The setter of a press brake raises its back gauge by a small handwheel, and this part joins the wheel to the toothed pulley below it, about 50 turns for the full range. Heights count from the top of the iron bar that it turns in, which is 35 mm thick with a reamed 12 mm bore: the pulley, bore 12 mm, stands from 0.1 to 28.1 mm with its M5 set screw 4 mm above its lower end, and the wheel's hub, also bored 12 mm, from 29 to 55 mm with an M6 set screw at 37 mm. A hand may push sideways on the wheel's handle with 100 N, 82 mm up; the part must not lift out or drop, and 150 are needed each year.

Two hubs and a bearing with the same 12 mm bore call for one straight shank. It is 11.96 mm thick and turns directly in the iron bar, which is enough for slow turning by hand.

Below the bar it has a head, 18 mm wide and 5 mm thick. The pulley above the bar stops it from dropping and the head stops it from lifting, with 0.2 mm of play in all.

One flat, 5 mm from the axis, serves both set screws, so neither wheel nor pulley can slip and their burrs don't jam the bores. It starts 0.5 mm above the pulley's lower end, so the shank is fully round inside the bar.

A push of 100 N on the handle bends the spindle just above the bar with 100 x 82 / 151 mm³ = 54 N/mm². Steel C45 takes that easily. The spindle is turned from bar and parted off, and the flat is milled.

The part in CadQuery (millimetres):

```python
"""Crank spindle. z counts up from the floor: the top of the iron bar lies at z = 803.9."""

import cadquery as cq

WHEEL_FLAT = (5, 12)  # the flat's distance from the axis; the 12 isn't used here
POST_HOUSING_Z = (545, 800)
NUT_COLLAR = (60, 4)
PULLEY_LONG = 28
HEIGHT_PULLEY_Z = POST_HOUSING_Z[1] + NUT_COLLAR[1]
CRANK_BAR_Z = (HEIGHT_PULLEY_Z - 35.1, HEIGHT_PULLEY_Z - 0.1)
CRANK_WHEEL_Z = HEIGHT_PULLEY_Z + PULLEY_LONG + 19
CRANK_BORE = 12

r, head, top = CRANK_BORE / 2 - 0.02, CRANK_BAR_Z[0] - 0.1, CRANK_WHEEL_Z + 8
spindle = (
    cq.Workplane("XZ")
    .polyline([(0, head - 5), (9, head - 5), (9, head), (r, head), (r, top - 0.5), (r - 0.5, top), (0, top)])
    .close()
    .revolve(360, (0, 0, 0), (0, 1, 0))
)

# for the set screws of pulley and handwheel
flat_z = HEIGHT_PULLEY_Z + 0.5
flat = (
    cq.Workplane("XY", origin=(WHEEL_FLAT[0], 0, flat_z))
    .box(r, 2 * r, top - flat_z + 1, centered=(False, True, False))
)

result = spindle.cut(flat)
```
